A small worm gear motor swings a safety catch at the bottom of a vehicle's guard cage, and it needs a mount on the cage's lowest bar. From the catch's axis, the 30 mm bar has its inner face 20 mm outboard and its top 12 mm up, with a 2 mm radius between them; a slot nut for an M6 screw sits in that top, 35 mm outboard. The motor's flat face stands square to the axis and reaches from 40 mm inboard to 18 mm outboard and 20 mm up and down, with M4 threads at 13 mm outboard and 35 mm inboard, 15 mm above and below. It has a 13 mm boss round its 8 mm shaft. A 30 mm coupling ends 6.5 mm from this face. Nothing may hang more than 20 mm below the axis. Peak torque is 3.6 N m. 120 a year.

The coupling leaves 6.5 mm, so the wall between it and the motor is 5 mm thick and keeps 1.5 mm free. A bent sheet would have its tab on one side of the wall only, and the screw out beyond the bend's radius. Milling from 6061-T6 gives a tab on both sides of the wall, and a step that sits against the inner face and on top of the bar, with a 2 mm radius inside to match the bar's corner.

The tab on top is 8 mm thick and 16 mm wide, much wider than the wall, to give the M6 screw a firm seat. The motor's torque tips the bracket about the tab's outer edge, only 8 mm beyond the screw, so 3.6 N m asks about 450 N of it; once tightened, it clamps with several times that.

An 18 mm hole clears the motor's boss. Four 4.5 mm holes let M4 screws in from the coupling's side; their heads just miss the coupling. The wall covers the motor's face and ends 20 mm below the axis, level with the lowest point allowed.

CAD program (build123d, mm):

```python
"""Motor bracket."""

from build123d import *

CLEAR = {3: 3.4, 4: 4.5, 5: 5.5, 6: 6.6, 8: 9, 10: 11, 12: 13.5}  # ISO 273 clearance holes
CAGE_W = 900
BAR = 30
CAP_T = 2
CATCH_X = 400
CATCH_Z = 20
RIM_X, RIM_Z = CAGE_W / 2 - BAR - CATCH_X, CAP_T + BAR - CATCH_Z  # the rim's inner top edge, from the axis
SPINDLE_D = 16
PIVOT_W = 16
TAB_T = 8
WORM_PLATE = 5
WORM_HOLES = [(x, z) for x in (-35, 13) for z in (-15, 15)]
X, Y, Z = Vector(1, 0, 0), Vector(0, 1, 0), Vector(0, 0, 1)
CUT = Mode.SUBTRACT
FRONT = Plane((0, 0, 0), x_dir=X, z_dir=-Y)  # sketches in x and z


def seat(at, way=Z, x=None):
    return Location(Plane(at, x_dir=x, z_dir=way))


def block(xs, ys, zs, mode=Mode.ADD):
    with Locations((min(xs), min(ys), min(zs))):
        Box(*(abs(b - a) for a, b in (xs, ys, zs)), align=Align.MIN, mode=mode)


def holes(d, points, way, depth):
    """Holes into the face that looks along way."""
    with Locations(*[seat(p, way) for p in points]):
        Cylinder(d / 2, depth, align=(Align.CENTER, Align.CENTER, Align.MAX), mode=CUT)


def outline(corners):
    """A sketch through corners (u, v) or (u, v, radius)."""
    with BuildSketch() as sketch:
        Polygon(*[c[:2] for c in corners], align=None)
        for u, v, radius in (c for c in corners if len(c) > 2):
            fillet(sketch.vertices().sort_by_distance((u, v, 0))[0], radius)
    return sketch.sketch


def prism(sketch, plane, start, end, mode=Mode.ADD):
    extrude(plane.offset(start) * sketch, amount=end - start, dir=plane.z_dir, mode=mode)


def on_the_rim(left, thickness):
    """A block beside the cage's lower rim, with the tab by which it is bolted on top."""
    top, tip = RIM_Z + TAB_T, RIM_X + 23
    prism(outline([(left, -top, 5), (RIM_X, -top), (RIM_X, RIM_Z, 2), (tip, RIM_Z), (tip, top), (left, top, 5)]), FRONT, -thickness / 2, thickness / 2)
    block((RIM_X + 2, tip), (-PIVOT_W / 2, PIVOT_W / 2), (RIM_Z, top))
    holes(CLEAR[6], [(RIM_X + BAR / 2, 0, top)], Z, TAB_T)


t = WORM_PLATE / 2
with BuildPart() as bracket:
    on_the_rim(-41, WORM_PLATE)
    holes(SPINDLE_D + 2, [(0, t, 0)], Y, WORM_PLATE)
    holes(CLEAR[4], [(x, t, z) for x, z in WORM_HOLES], Y, WORM_PLATE)

result = bracket.part
```
